Design the lower front wall of a wooden nest box. Heights are from its bottom edge, depths from its inner face.

The side walls are 13 mm thick with their inner faces 120 mm apart. Their grain runs level, and their ends reach 5 mm past your inner face. The floor has a tongue 6 mm thick and 117 mm wide, with its underside at 6 mm, reaching 4.7 mm past your inner face. It must be free to swell, and it puts up to 35 N on this wall. A gable 13 mm thick stands on your top edge at 137.5 mm, and the entrance is in that gable. The nest floor lies at 48.5 mm, and fledglings have to climb from there.

The outside shows, and should look like cottage siding. It stands in rain and sun all year. Quantity: 10,000 a year.

Pine board 13 mm thick matches the gable above. The wall is 146 mm wide, to cover both side walls, and 137.5 mm high. I run the grain level, as in the side walls, so that all of them grow in height together and the glued corners aren't torn.

The joints inside are routed 5 mm deep in one setting: a 13 mm rebate at each edge for the side walls, and a groove for the floor. The groove is 6.35 mm high for the 6 mm tongue, so the floor lies loose and can swell. The 6 mm of wood below it carries the 35 N: 35 / (117 x 6) = 0.05 MPa in shear.

For the fledglings I cut eight V notches, 3 mm wide and 10 mm apart, from 56 to 126 mm up. Outside, nine V grooves 2.2 mm wide make the siding. Even where a notch and a groove come close, over 10 mm of wood is left. Only the outside is painted.

CAD program (OpenSCAD, mm):

```openscad
// Front wall, lying outside up: y runs up from its bottom edge, and its inner face is at z = 0.

$fn = 96;

SEAM = 137.5; // the gables stand on the end walls here
ROOM = 120; // width between the side walls
WALL = 13; // thickness
OUTER = ROOM / 2 + WALL;
FLOOR = 12;
REBATE = 5;
FLOOR_TONGUE = 6; // the floor's ends lie dry in the end walls
FLOOR_GROOVE = 6.35;
GROOVE_PITCH = 14.7;
// width, first, count, pitch
WALL_GROOVES = [2.2, 6, 9, GROOVE_PITCH];
NOTCHES = [3, 56, 8, 10]; // for the young to climb
GABLE_WIDTH = 149;
eps = 0.01;

// What a 90 degree cutter takes out of the face at z.
module grooves(z, row) {
    width = row[0];
    first = row[1];
    count = row[2];
    pitch = row[3];
    for (i = [0 : count - 1])
        translate([0, first + i * pitch, z])
            rotate([0, 90, 0])
                cylinder(d = width, h = GABLE_WIDTH, center = true, $fn = 4);
}

module end_wall() {
    difference() {
        translate([-OUTER, 0, 0])
            cube([2 * OUTER, SEAM, WALL]);

        // rebates for the side walls and a groove for the floor
        for (side = [0, 1])
            mirror([side, 0, 0])
                translate([ROOM / 2, -eps, -eps])
                    cube([WALL + eps, SEAM + 2 * eps, REBATE + eps]);
        translate([-ROOM / 2 - eps, FLOOR - FLOOR_TONGUE, -eps])
            cube([ROOM + 2 * eps, FLOOR_GROOVE, REBATE + eps]);

        grooves(WALL, WALL_GROOVES);
    }
}

difference() {
    end_wall();
    grooves(0, NOTCHES);
}
```
